On a wood copy lathe the feed handwheel and the tool rest's clamp lever both sit on keyed shafts and must not slide off when pulled with 50 N; one retaining piece is to serve both, 600 a year. The handwheel has a 12 mm bore in a steel bush 26 mm across, with the shaft ending 1 mm inside its face, while the lever's hub has a 28 mm end face, a 14 mm bore with a keyway reaching 9.3 mm from the axis, and a shaft ending 0.5 mm inside. Each shaft end is tapped M5, at least 9 mm deep, for a countersunk screw 12 mm long with a head 11.2 mm across, and hands work close by in a dry, dusty shop, so nothing should stand out to catch them.

Both hubs need a disc that bridges the bore and bears on the hub's face. Turning it from free-cutting bar suits 600 a year, and zinc protects it from damp hands.

The diameter is 28 mm. It matches the lever hub's end face, passes the handwheel's 26 mm bush by 1 mm all round, and closes both keyways against dust.

The thickness is 4 mm because the screw head has to sink flush. The 11.2 mm countersink meets the 5.5 mm hole 2.85 mm down and leaves 1.15 mm of straight bore under it. The 12 mm screw then still has 12 - 4 - 1 = 7 mm in the handwheel's shaft. Both outer edges have a 0.5 mm chamfer, so the rim is not sharp to the hand.

CAD program (OpenSCAD, mm):

```openscad
// Handwheel washer.

$fn = 96;

WHEEL_WASHER_D = 28;
WHEEL_WASHER_T = 4;
bore = 5.5;
lead = 0.5;
screw_d = 5;
eps = 0.01;

// A ring standing on z = 0, with both outer edges chamfered.
module washer(d, t, bore, lead) {
    r = d / 2;
    rotate_extrude()
        polygon([
            [bore / 2, 0],
            [r - lead, 0],
            [r, lead],
            [r, t - lead],
            [r - lead, t],
            [bore / 2, t]
        ]);
}

// A 90 degree countersink for a screw of diameter d, opening at z = 0.
module countersink(d) {
    depth = 1.12 * d;
    translate([0, 0, -depth])
        cylinder(h = depth + eps, r1 = 0, r2 = depth + eps);
}

difference() {
    washer(WHEEL_WASHER_D, WHEEL_WASHER_T, bore, lead);
    translate([0, 0, WHEEL_WASHER_T])
        countersink(screw_d);
}
```
